At each end of a tabletop football field stands a wall with the goal in it, 312 mm long between the side walls and 109 mm high; 100,000 are made a year. Heights count from its lower edge, and distances from mid-length. The field, 3 mm thick, has its top at 39 mm and runs 4 mm into the wall. The ball is 36 mm across and arrives at up to 5 m/s. Behind the wall sits a ball tray, 116 mm wide inside and open up to 94 mm, located by two 3.9 mm studs, 7 mm long, at ±66 mm and 22 mm up. Blocks behind both ends each take a 3 mm countersunk wood screw through the wall at ±145 mm, 22 mm up. A 9 mm top board meets the upper edge at a right angle.

The wall is 9 mm foil-faced MDF, equal to the top board, so a 45° mitre on the upper edge hides both raw edges. It is sawn as a mitred strip, then routed.

A groove 3.5 mm wide and 4.5 mm deep takes the field's edge along the whole length. It uses half the thickness and leaves 4.5 mm behind it.

The mouth is 110 mm wide and 53 mm high, inside the tray's width, with 17 mm to spare over the ball. Its sill lies at 38.5 mm, half a millimetre below the field, so that a slow ball is not held at a step. The corners have a 4 mm radius, which a router bit can cut.

Two 4 mm holes take the tray's studs. Two 3.2 mm holes are countersunk for the screws. All four lie below the field, where no player sees them.

The model, in CadQuery:

```python
"""Goal wall, lying flat: X is the height from its lower edge, Y the distance from mid-length, and the field side is at Z = 0.

Names ending in _Z are heights from the table's foot, 98 mm below the wall's lower edge.
"""

import cadquery as cq

WIDTH = 336
SIDE_T = 12
SIDE_Z = 98
INSIDE = WIDTH - 2 * SIDE_T
FIELD_Z = 137
FIELD_T = 3
GROOVE_W = 3.5
GROOVE_DEPTH = 4.5
GROOVE_Z = FIELD_Z - FIELD_T + GROOVE_W / 2
SMALL_CLEAR_D = 3.2
DECK_Z = 207
GOAL_W, GOAL_H, GOAL_R, SILL_Z = 110, 53, 4, FIELD_Z - 0.5
BOARD_T, CHEEK_T = 9, 22
TIE_Z = 120
END_CHEEK_Y = (INSIDE - CHEEK_T) / 2
POCKET_L = 116
POCKET_T = 2
EAR_W = 12
EAR_Z = 120
STUD_D = 4
STUD_Y = (POCKET_L + EAR_W) / 2 + POCKET_T
WOOD_SCREW_D = 3
TIE_HOLES = [(TIE_Z - SIDE_Z, s * END_CHEEK_Y) for s in (-1, 1)]
STUD_HOLES = [(EAR_Z - SIDE_Z, s * STUD_Y) for s in (-1, 1)]


def mitred(width, first, second):
    """Section of a board: its face runs from the origin, and its back is shorter by the two mitres."""
    return [(0, 0), (first, -BOARD_T), (width - second, -BOARD_T), (width, 0)]


GOAL_WALL = mitred(DECK_Z - SIDE_Z, 0, BOARD_T)

goal = (
    cq.Workplane("XY")
    .center(SILL_Z + GOAL_H / 2 - SIDE_Z, 0)
    .rect(GOAL_H, GOAL_W)
    .extrude(-BOARD_T)
    .edges("|Z")
    .fillet(GOAL_R)
)

wall = (
    cq.Workplane("XZ")
    .polyline(GOAL_WALL)
    .close()
    .extrude(INSIDE / 2, both=True)
    .copyWorkplane(cq.Workplane("XY"))
    .pushPoints([(GROOVE_Z - SIDE_Z, 0)])
    .rect(GROOVE_W, INSIDE)
    .cutBlind(-GROOVE_DEPTH)
    .cut(goal)
    .pushPoints(TIE_HOLES)
    .cskHole(SMALL_CLEAR_D, 2 * WOOD_SCREW_D, 90)
    .pushPoints(STUD_HOLES)
    .hole(STUD_D)
)

result = wall
```
